On one cheek of a robot's wrist, a hub is held by two rings of sunk screws. Oil and metal scale from the presses collect in their heads and in the gap round the hub. A cover shall keep them clean.

- The hub's face is flush with the cheek. It is 164 mm across, in a 165 mm recess.
- The flat of the cheek ends at a diameter of 179 mm.
- The hub offers four M6 threads, 15 mm deep, on a 108 mm circle.
- The cover is the outermost thing on that side of the wrist: it may stand out 10 mm at most, with no edge or screw head that catches.
- It carries no load but a knock, and comes off when the hub's screws are checked.
- One for each robot, 300 a year.

The cover has to lap over the hub's gap and stay flat. A disc of 168 mm does so: it reaches 1.5 mm beyond the recess all round and still ends inside the cheek's flat. The 0.3 mm chamfer under its edge leaves 1.2 mm of that to bear on the cheek. Oil would creep through so narrow a joint if it were dry, so a thin bead of flange sealant goes under the rim and a little under each screw head, fresh each time the cover comes off.

It is turned from 6061-T6 bar, 7 mm thick, which keeps it 3 mm inside the limit. The thickness comes from the screws. An M6 button head is 3.3 mm high and sits in a 4 mm counterbore, below the face, with 3 mm of metal left under it to clamp.

The rim slopes from 1 mm above the cheek to full thickness 10 mm further in, and the corner at the slope's foot is rounded to a radius of 1 mm, so that things slide over it. A shorter slope, from 4 mm thick at the edge to full thickness 5 mm further in, would leave those 4 mm upright on the cheek, and a hose or the edge of a sheet can catch there. The long slope still ends 14.5 mm outside the counterbores. The same turning set-up cuts the face and the slope.

The four holes are drilled and counterbored on the mill. Anodising is enough against oil and scale.

CAD program (FreeCAD, mm):

```python
"""Round cover."""

import math
import FreeCAD as App
import Part
from FreeCAD import Vector


def polar(r, degrees):
    return r * math.cos(math.radians(degrees)), r * math.sin(math.radians(degrees))


def ring(pcd, count, phase=0.5):
    """Points of a bolt circle."""
    return [polar(pcd / 2, (k + phase) * 360 / count) for k in range(count)]


CLEAR = {3: 3.4, 4: 4.5, 5: 5.5, 6: 6.6, 8: 9, 10: 11, 12: 13.5, 16: 17.5, 20: 22, 24: 25}
ROUND_COVER_SCREWS = ring(108, 4, 0)
# the square outside corner has a 0.3 chamfer
ROUND_COVER_PROFILE = [(0, 0), (84 - 0.3, 0), (84, 0.3), (84, 1), (74, 7), (0, 7)]


def spun(profile):
    """The solid of a profile of (radius, z) about z."""
    points = [Vector(r, 0, z) for r, z in profile]
    face = Part.Face(Part.makePolygon(points + points[:1]))
    return face.revolve(Vector(0, 0, 0), Vector(0, 0, 1), 360)


def sunk(solid, top, points, size, sink, depth):
    """Counterbored screw holes."""
    head = {5: 10.5, 6: 11, 8: 15, 10: 18, 12: 21, 16: 26, 20: 33}[size] / 2
    tools = []
    for x, y in points:
        bore = Part.makeCylinder(head, sink, Vector(x, y, top - sink))
        hole = Part.makeCylinder(CLEAR[size] / 2, depth, Vector(x, y, top - depth))
        tools += [bore, hole]
    return solid.cut(tools)


part = spun(ROUND_COVER_PROFILE)
foot = [e for e in part.Edges if isinstance(e.Curve, Part.Circle) and abs(e.Curve.Center.z - 1) < 1e-4]
part = part.makeFillet(1, foot)  # the foot of the slope, where a hose could catch
part = sunk(part, 7, ROUND_COVER_SCREWS, 6, 4, 7)

result = part.removeSplitter()
Part.show(result)
```
